Four free-running rollers in each carriage guide a polished steel band, 103 wide and 0.15 thick, that must not be scratched. With 500 carriages a year, that is 2,000.

Each roller turns on two 683 bearings (3 x 7 x 3), one at each end, on a fixed 3 mm axle. Two run between cheeks 105.6 apart and two between cheeks 106 apart, and only the roller itself may touch them, never a bearing. Measure lengths from one end face.

The band turns through about 16° over the roller and loads it with up to 14 N, spread over its width. It runs at up to 290 mm/s. On two of the rollers the axle lies 5.6 above the band where this rests on its bed, and there the roller must not pinch it. It may sag no more than 0.3 under load. Some dust and grease are present.

Steel strip on a metal roller would mark, so the roller is acetal. Ground tube gives the diameter and the bore as bought; it is sawn, then faced and bored at both ends.

At 10 across, the roller stays 0.6 off a band on its bed. Length 105 covers the band with 1 to spare on each side and leaves at least 0.3 to each cheek. The bore is 5, well clear of the axle. With 14 N spread along it, the tube bends about 0.16 mm (5FL³/384EI), inside the limit. At 290 mm/s it turns at about 550 rpm, which is slow for these bearings.

Each end has a seat 6.94 wide, so the 7 mm bearing is a press fit against a shoulder. The seat is 3.5 deep for a 3 mm bearing, which sinks it 0.5, and the acetal rim meets the cheek first. The outer edges are chamfered 0.6, and the seats have a small lead-in for pressing.

The model, in FreeCAD:

```python
"""Roller. Each bearing is pressed in against a shoulder, below the rim that keeps the roller between the cheeks of its fork."""

import FreeCAD as App
import Part
from FreeCAD import Vector

EDGE = 0.3
ROLLER_D = 10
ROLLER_BORE = 5
ROLLER_L = 105
ROLLER_CHAMFER = 0.6
ROLLER_BEARING_D = 7
ROLLER_SEAT_L = 3.5
ROLLER_SEAT_D = ROLLER_BEARING_D - 0.06


def turned(*outline):
    """A solid of revolution about z from (radius, z) corners."""
    points = [Vector(r, 0, z) for r, z in outline]
    face = Part.Face(Part.makePolygon(points + points[:1]))
    return face.revolve(Vector(0, 0, 0), Vector(0, 0, 1), 360)


result = turned(
    (ROLLER_BORE / 2, ROLLER_SEAT_L),
    (ROLLER_BORE / 2, ROLLER_L - ROLLER_SEAT_L),
    (ROLLER_SEAT_D / 2, ROLLER_L - ROLLER_SEAT_L),
    (ROLLER_SEAT_D / 2, ROLLER_L - EDGE),
    (ROLLER_SEAT_D / 2 + EDGE, ROLLER_L),
    (ROLLER_D / 2 - ROLLER_CHAMFER, ROLLER_L),
    (ROLLER_D / 2, ROLLER_L - ROLLER_CHAMFER),
    (ROLLER_D / 2, ROLLER_CHAMFER),
    (ROLLER_D / 2 - ROLLER_CHAMFER, 0),
    (ROLLER_SEAT_D / 2 + EDGE, 0),
    (ROLLER_SEAT_D / 2, EDGE),
    (ROLLER_SEAT_D / 2, ROLLER_SEAT_L),
)
Part.show(result)
```
